Two of these go on each drone, 600 a year. The part sits on the end of a wing boom and carries a servo that tilts a motor from 15° aft to 90° forward.

Datum: the tilt axis, on the boom's centre plane. The servo's case is 15 high and 24 wide, from 8.5 ahead to 26.5 behind, with its output on the axis. A separate cover closes that side, from 9 mm off centre. On the other side a flanged 4 × 9 × 4 bearing takes the cradle's pivot.

The cradle's cheeks are 33.5 apart. The underside of its motor seat is 21 above the axis and reaches 10 ahead and behind; stop it just past each end of travel. The boom is a 20 mm tube from 46 behind, cross-drilled for M3 at 56. At 80 behind, the housing meets a fairing 50 wide, from 26 below to 20 above.

Three 3 mm motor leads must flex with the tilt. Thrust is 28 N. Expect dust.

Servo pocket, tube socket, cable channel and stops all meet in one small body. PA12 sintered from powder makes that in one piece, and 600 a year doesn't call for a mould.

With its cover the nose is 31.4 mm wide, so each cheek has about 1 mm of room. Its front is rounded to 16.5 mm about the axis and stays 4.5 mm below the motor seat. The flat top behind that is 14.8 mm above the axis, and the seat's rear corner comes within 2.9 mm of it at 15° aft. A chin and a pad meet the seat's corners 3° past each end of travel.

A sintered hole is too rough for a bearing, so that seat is reamed to 8.97 mm for a press fit. The tube's socket is 34 mm long and 20.4 mm wide, and six slim ribs inside it centre the 20 mm tube. The M3 bolt then locks it, with its nut in a hexagonal pocket.

The leads run side by side in a channel 10.4 mm wide, open below. A small bar behind the servo takes their tie, so the flexing happens in the free loop ahead. Pockets and a hollow rear save mass.

CAD program (CadQuery, mm):

```python
"""Tilt housing."""

import math
import cadquery as cq

SIDES = (1, -1)  # left, right
BOND = 0.4
PLAY = 0.25
HOUSING = [(24, 18.5, -18, -1, 15.5, 3.6, 3.6), (38, 18.5, -18.5, -1, 16.5, 3, 3), (52, 19, -19, -1, 17.5, 2.6, 2.6),
           (66, 21.5, -22, -1, 19, 2.4, 2.6), (80, 25, -26, -1, 20, 2.3, 2.6)]
BOOM_D = 20
BOOM_START = 46
BOLT_Y = 56
FLUTE_END = 76
TONGUE, NOSE_R, COVER_X, COVER_END = 15.7, 16.5, 9, 36
TILT_FORWARD, TILT_AFT, OVERRUN = 90, 15, 3
TILT_CASE = ((-11.5, 12.5), (-8.5, 26.5), (-7.5, 7.5))
TILT_LUGS = ((COVER_X, 10.5), (-14.5, 32.5), (-5, 5))
TILT_HOLES, COVER_SCREWS, COVER_PEG, COVER_PEG_D = (-11.7, 29.7), [(1.5, 11.5), (20, 11.3)], (18, -11.8), 2.6
TILT_POCKETS = [((5, 16.5), (9, 13.2)), ((23.5, 34), (9, 13.2)), ((-4, 14.5), (-14.6, -9)), ((21.5, 34), (-14.6, -9))]  # y, z
TILT_LEAD_Z = 5.5  # where the servo's lead leaves its case
CHANNEL_HALF = 5.2
TIE_Y = 40
TIE_Z = -5
TIE_BAR = 1.5
CHEEK_R = 10
SEAT_Z = 21
BEARING_SEAT = 8.97
FLANGE_SEAT = 10.7
FLANGE_SINK = 1
MOTOR_LEAD = 3
PILOT = 1.7  # hole for a 2.2 tapping screw
M3_HOLE = 3.2
CRUSH, CRUSH_RIB = 0.2, 1.6  # how far ribs stand into a sintered socket, and their diameter


def sin(angle):
    return math.sin(math.radians(angle))


def cos(angle):
    return math.cos(math.radians(angle))


def about(middle, width):
    return middle - width / 2, middle + width / 2


def box(x, y, z):
    """A block between two values of x, of y and of z."""
    x, y, z = sorted(x), sorted(y), sorted(z)
    return cq.Workplane("XY", origin=(x[0], y[0], z[0])).box(x[1] - x[0], y[1] - y[0], z[1] - z[0], centered=False)


def rod_x(x, y, z, d):
    return cq.Workplane("YZ", origin=(x[0], y, z)).circle(d / 2).extrude(x[1] - x[0])


def rod_y(x, y, z, d):
    return cq.Workplane("XZ", origin=(x, y[0], z)).circle(d / 2).extrude(y[0] - y[1])


def prism_x(span, corners):
    """An outline on y and z, drawn out along x."""
    return cq.Workplane("YZ", origin=(span[0], 0, 0)).polyline(corners).close().extrude(span[1] - span[0])


def even(rows, count):
    """Sections at even steps, on curves that pass through the given ones and never overshoot them."""
    steps = [math.hypot(b[0] - a[0], max(abs(v - u) for u, v in zip(a[1:], b[1:]))) for a, b in zip(rows, rows[1:])]
    rates = [[(v - u) / h for u, v in zip(a, b)] for a, b, h in zip(rows, rows[1:], steps)]
    slopes = [rates[0], *([2 * p * q / (p + q) if p * q > 0 else 0 for p, q in zip(a, b)] for a, b in zip(rates, rates[1:])), rates[-1]]
    out = []
    for i in range(count):
        s, k = i * sum(steps) / (count - 1), 0
        while k < len(steps) - 1 and s > steps[k]:
            s, k = s - steps[k], k + 1
        t, h = s / steps[k], steps[k]
        out.append([(1 + 2 * t) * (1 - t) ** 2 * a + t * (1 - t) ** 2 * h * p + t * t * (3 - 2 * t) * b + t * t * (t - 1) * h * q
                    for a, b, p, q in zip(rows[k], rows[k + 1], slopes[k], slopes[k + 1])])
    return out


def grown(rows, by):
    return [(y, half + by, belly - by, mid, crown + by, *fullness) for y, half, belly, mid, crown, *fullness in rows]


def ring(y, half, belly, mid, crown, below, above):
    """A rounded section across y."""
    points = []
    for angle in range(0, 360, 18):
        n, high = (above, crown - mid) if cos(angle) > 0 else (below, mid - belly)
        r = (abs(sin(angle)) ** n + abs(cos(angle)) ** n) ** (-1 / n)
        points.append(cq.Vector(half * r * sin(angle), y, mid + high * r * cos(angle)))
    return cq.Wire.assembleEdges([cq.Edge.makeSpline(points, periodic=True, parameters=list(range(21)))])


def hull(rows, count):
    return cq.Solid.makeLoft([ring(*row) for row in even(rows, count)])


def stop_corner(y, angle):
    """Where a lower corner of the cradle's seat lies at this tilt."""
    return y * cos(angle) - SEAT_Z * sin(angle), y * sin(angle) + SEAT_Z * cos(angle)


def flute(more=0):
    """The scallop that runs aft from the boom bolt's recess."""
    start, end = cq.Vector(-20.6, BOLT_Y, 0), cq.Vector(-24.6, FLUTE_END, 0)
    return cq.Solid.makeCone(3.3 + more, 1.2 + more, (end - start).Length, start, end - start)


def tilt_shell():
    chin, pad = stop_corner(-CHEEK_R, TILT_FORWARD + OVERRUN)[1] - 0.2, stop_corner(CHEEK_R, -TILT_AFT - OVERRUN)[1]
    shell = (
        cq.Workplane("YZ", origin=(-TONGUE, 0, 0))
        .moveTo(0, -NOSE_R)
        .lineTo(26, -NOSE_R)
        .lineTo(26, 14.8)
        .lineTo(math.sqrt(NOSE_R**2 - 14.8**2), 14.8)
        .threePointArc((-NOSE_R, 0), (0, -NOSE_R))
        .close()
        .extrude(2 * TONGUE)
        .faces("<X or >X")
        .edges()
        .fillet(2.5)
        .union(hull(HOUSING, 8))
    )
    for side in SIDES:  # hard stops: a chin ahead, a pad behind
        shell = shell.union(
            prism_x((side * 9.5, side * TONGUE), [(-23, chin), (-23, chin - 3), (-11, -17.5), (-2, -17.5), (2, -NOSE_R), (2, chin)])
        ).union(box((side * 9.5, side * 13), (13, 19), (13, pad)))
    return (
        shell
        .cut(box(*[(a - PLAY, b + PLAY) for a, b in TILT_CASE]))
        .cut(box(TILT_LUGS[0], *[(a - PLAY, b + PLAY) for a, b in TILT_LUGS[1:]]))
    )


def tilt_cover_room():
    return box((COVER_X, 30), (-30, COVER_END), (-30, 30))


def make_tilt_housing():
    end, bar = HOUSING[-1][0], (TIE_Z + MOTOR_LEAD / 2, TIE_Z + MOTOR_LEAD / 2 + TIE_BAR)

    # inside the rear, less the tube's socket and what holds it
    hollow = (
        cq.Workplane(obj=hull(grown(HOUSING[1:], -1.3) + grown([(end + 2, *HOUSING[-1][1:])], -0.7), 8))
        .cut(rod_y(0, (BOOM_START - 2, end), 0, BOOM_D + 3.6))
        .cut(rod_x((-30, 30), BOLT_Y, 0, 10))
        .cut(box((-30, 30), (BOOM_START - 2, BOOM_START), (-30, 30)))
        .cut(box((-0.8, 0.8), (BOOM_START, end), (-30, 30)))
        .cut(flute(1.2))
    )

    housing = (
        tilt_shell()
        .cut(tilt_cover_room())
        .cut(hollow)
        .cut(rod_y(0, (BOOM_START, end + 1), 0, BOOM_D + 2 * CRUSH))
        .cut(rod_y(0, (40, end), 0, BOOM_D - 3))
    )

    rib_r = (BOOM_D + CRUSH_RIB) / 2  # six ribs centre the tube
    ribs = (
        cq.Workplane("XZ", origin=(0, BOOM_START, 0))
        .polarArray(rib_r, 30, 360, 6)
        .circle(CRUSH_RIB / 2)
        .extrude(BOOM_START - (end - 2))
    )
    housing = housing.union(ribs)

    # the motor leads' channel, open below, and a notch through which the servo goes in with its lead on
    housing = (
        housing
        .cut(prism_x((-CHANNEL_HALF, CHANNEL_HALF), [(-20, 9), (-14.5, 6), (-14.5, -4), (-9.5, -8.8), (23, -8.8), (23, 5), (42, 5), (42, -24), (-20, -24)]))
        .cut(box((-9, 7), (26, 42), (-9, 7.5)))
        .cut(box((0, COVER_X), (26, 29), (TILT_LEAD_Z - 2.2, 7.5)))
    )

    # a tongue for the leads' tie
    housing = (
        housing
        .union(box(about(0, 3 * MOTOR_LEAD), (TIE_Y - 2.5, BOOM_START), bar))
        .union(box((-9, 9), (BOOM_START - 2, BOOM_START), bar))
    )

    # a boss for the servo's rear screw
    housing = housing.union(box((3, COVER_X), (TILT_CASE[1][1] + PLAY, TILT_LUGS[1][1] + PLAY), about(0, 5)))

    for y, z in TILT_POCKETS:
        housing = housing.cut(box((2 - TONGUE, COVER_X), y, z))
    housing = housing.cut(box((-16, -8), (28, 39), (-7.5, 7.5)))

    # the boom bolt, its head's recess and its nut's
    housing = (
        housing
        .cut(rod_x((-30, 30), BOLT_Y, 0, M3_HOLE))
        .cut(rod_x((-30, -13), BOLT_Y, 0, 6.2))
        .cut(cq.Workplane("YZ", origin=(12.5, BOLT_Y, 0)).polygon(6, 2 * 3.3).extrude(20))
        .cut(flute())
    )

    # the bearing's seat, its flange's, and the chamfer at the bore's mouth
    housing = (
        housing
        .cut(rod_x((-TONGUE, 0), 0, 0, BEARING_SEAT))
        .cut(rod_x((-TONGUE, FLANGE_SINK - TONGUE), 0, 0, FLANGE_SEAT))
        .cut(cq.Solid.makeCone(BEARING_SEAT / 2 + 0.3, BEARING_SEAT / 2 - 0.1, 0.4,
                               cq.Vector(FLANGE_SINK - TONGUE, 0, 0), cq.Vector(1, 0, 0)))
    )

    # pilot holes for the cover's and the servo's screws, and the cover's peg
    pilots = (
        cq.Workplane("YZ", origin=(2, 0, 0))
        .pushPoints(COVER_SCREWS + [(y, 0) for y in TILT_HOLES])
        .circle(PILOT / 2)
        .extrude(COVER_X - 2)
    )
    return housing.cut(pilots).cut(rod_x((COVER_X - 2.5, COVER_X), *COVER_PEG, COVER_PEG_D + BOND))


result = make_tilt_housing()
```
